- Purpose: holds the top of a sheet-steel cover in front of one corner of a scrap grab's core.
- Datum: the core's outer corner, the upright line where two faces meet at 120°. Distances run straight outward from it. The core's 30 mm plates are cut square and end 17 mm short of this line; weld fills the V between them.
- Cover: a 4 mm flange lies on the bracket and is held by two M12 x 20 screws from above, 54 mm out and 34 mm to each side. The cover's wall limits the reach to 75 mm.
- Pipe: at two of the six corners an upright 25 mm oil pipe passes, 49 mm out. One bracket must serve all corners.
- Ears: on each face of the core a heavily loaded ear is welded, 56 mm from the corner. Its weld must stay clear.
- Scrap hits the cover. Outdoors. 72 a year.

A flat plate does the whole job: 20 mm S355, laser-cut, with a notch that fits over the 120° corner and is welded to both faces. Only the outer 15 mm of each side of the notch meets core plate. The rest meets the weld in the V, so at this height that weld is first built up to the corner and dressed flush with both faces. The thickness gives the cover's screws 16 mm of thread, so no nuts are needed behind the cover.

At the core the plate is only 56 mm wide. That leaves about 23 mm along each face before the ear, enough for the ear's weld. Farther out it widens to 104 mm, so that the M12 threads at 34 mm each side keep 12 mm of plate on either hand.

An open slot 32 mm wide runs in from the front and ends in a half circle round the pipe's centre, with 3.5 mm to spare all round. Because it is open, the pipe goes in from the front. All six brackets have the slot, so there is one part to cut and stock.

The part in FreeCAD (millimetres):

```python
"""Cover bracket. Forks over a corner of the core; a supply pipe can pass its slot.

The origin is the pipe's centre on the underside, 48.6 out from the core's corner; x points outward and z up."""

import math
import FreeCAD as App
import Part
from FreeCAD import Vector


def sin(degrees):
    return math.sin(math.radians(degrees))


def cos(degrees):
    return math.cos(math.radians(degrees))


def tan(degrees):
    return math.tan(math.radians(degrees))


def bearing_of(vector):
    return math.degrees(math.atan2(vector.y, vector.x))


TINES = 6
PITCH = 360 / TINES
FIT_UP = 0.15  # between welded plates that follow a cut or rolled edge
CORE_R = 235
COVER_T = 4
COVER_BEND_R = 4
COVER_LEAN = 10
COVER_UNDERCUT = 30
COVER_FACE, COVER_TOP_HALF, COVER_KNEE_HALF = 545, 77, 137
COVER_CHIN = 126
COVER_LIP_HALF = 116
COVER_LIP_R = 376
COVER_TOP_Z = 1928
COVER_PIPE_SLOT = 32
COVER_SCREW = 12
COVER_LIP_SCREW = (78, 22)
COVER_TOP_SCREW = (34, 17)
COVER_BRACKET_T = 20
COVER_BRACKET_HALF = 52
COVER_BRACKET_R = 343
COVER_BRACKET_HORN, COVER_BRACKET_FLARE_R = 28, 304  # half its width on the core, clear of the ears' welds; where it is full width
SUPPLY_R = 320


def offset(x, y, z):
    """A placement that only moves."""
    return App.Placement(Vector(x, y, z), App.Rotation())


def past_fold(plane, fold, thickness):
    """The plane of the flange beyond a fold (from, to, angle, inside radius): x along the fold, y away from it."""
    start, end, angle, radius = fold
    start, end = Vector(*start), Vector(*end)
    edge = plane * App.Placement(start, App.Rotation(Vector(0, 0, 1), bearing_of(end - start)))
    axis = thickness + radius if angle > 0 else -radius
    return edge * App.Placement(Vector(0, 0, axis), App.Rotation(Vector(1, 0, 0), angle)) * offset(0, 0, -axis)


COVER_TOP_FOLD = ((-COVER_TOP_HALF, COVER_FACE), (COVER_TOP_HALF, COVER_FACE), COVER_LEAN - 90, COVER_BEND_R)
COVER_KNEE_FOLD = ((COVER_KNEE_HALF, 0), (-COVER_KNEE_HALF, 0), -COVER_LEAN - COVER_UNDERCUT, COVER_BEND_R)
COVER_LIP_FOLD = ((COVER_KNEE_HALF - COVER_LIP_HALF, COVER_CHIN), (COVER_KNEE_HALF + COVER_LIP_HALF, COVER_CHIN), COVER_UNDERCUT, COVER_BEND_R)


def cover_seats(face):
    """The middle of the top flange's fold and of the lip's, for a cover whose face lies on that plane."""
    top = past_fold(face, COVER_TOP_FOLD, COVER_T) * offset(COVER_TOP_HALF, 0, 0)
    lip = past_fold(past_fold(face, COVER_KNEE_FOLD, COVER_T), COVER_LIP_FOLD, COVER_T) * offset(COVER_LIP_HALF, 0, 0)
    return top, lip


COVER_TILT = App.Placement(Vector(0, 0, 0), App.Rotation(
    Vector(0, 1, 0), Vector(-sin(COVER_LEAN), 0, cos(COVER_LEAN)), Vector(cos(COVER_LEAN), 0, sin(COVER_LEAN)), "ZXY"))
COVER_AT = offset(COVER_LIP_R - cover_seats(COVER_TILT)[1].Base.x, 0, COVER_TOP_Z - cover_seats(COVER_TILT)[0].Base.z) * COVER_TILT
COVER_SCREWS_AT = [seat * offset(hand * x, y, COVER_T) for seat, (x, y) in zip(cover_seats(COVER_AT), (COVER_TOP_SCREW, COVER_LIP_SCREW)) for hand in (-1, 1)]
BRACKET_HOLES = [(at.Base.x - SUPPLY_R, at.Base.y) for at in COVER_SCREWS_AT[:2]]

corner, front = (CORE_R + FIT_UP) / cos(PITCH / 2) - SUPPLY_R, COVER_BRACKET_R - SUPPLY_R
horn = corner - COVER_BRACKET_HORN * tan(PITCH / 2)
half = [(horn, COVER_BRACKET_HORN), (COVER_BRACKET_FLARE_R - SUPPLY_R, COVER_BRACKET_HALF), (front, COVER_BRACKET_HALF)]

# the outline runs from one side of the pipe slot round to the other
slot_r = COVER_PIPE_SLOT / 2
points = [(0, -slot_r), (front, -slot_r), *[(x, -y) for x, y in reversed(half)], (corner, 0), *half, (front, slot_r), (0, slot_r)]
sides = Part.makePolygon([Vector(x, y, 0) for x, y in points])
slot_end = Part.Arc(Vector(0, slot_r, 0), Vector(-slot_r, 0, 0), Vector(0, -slot_r, 0)).toShape()
part = Part.Face(Part.Wire(sides.Edges + [slot_end])).extrude(Vector(0, 0, COVER_BRACKET_T))

for x, y in BRACKET_HOLES:
    part = part.cut(Part.makeCylinder(COVER_SCREW / 2, COVER_BRACKET_T + 2, Vector(x, y, -1)))

result = part
Part.show(result)
```
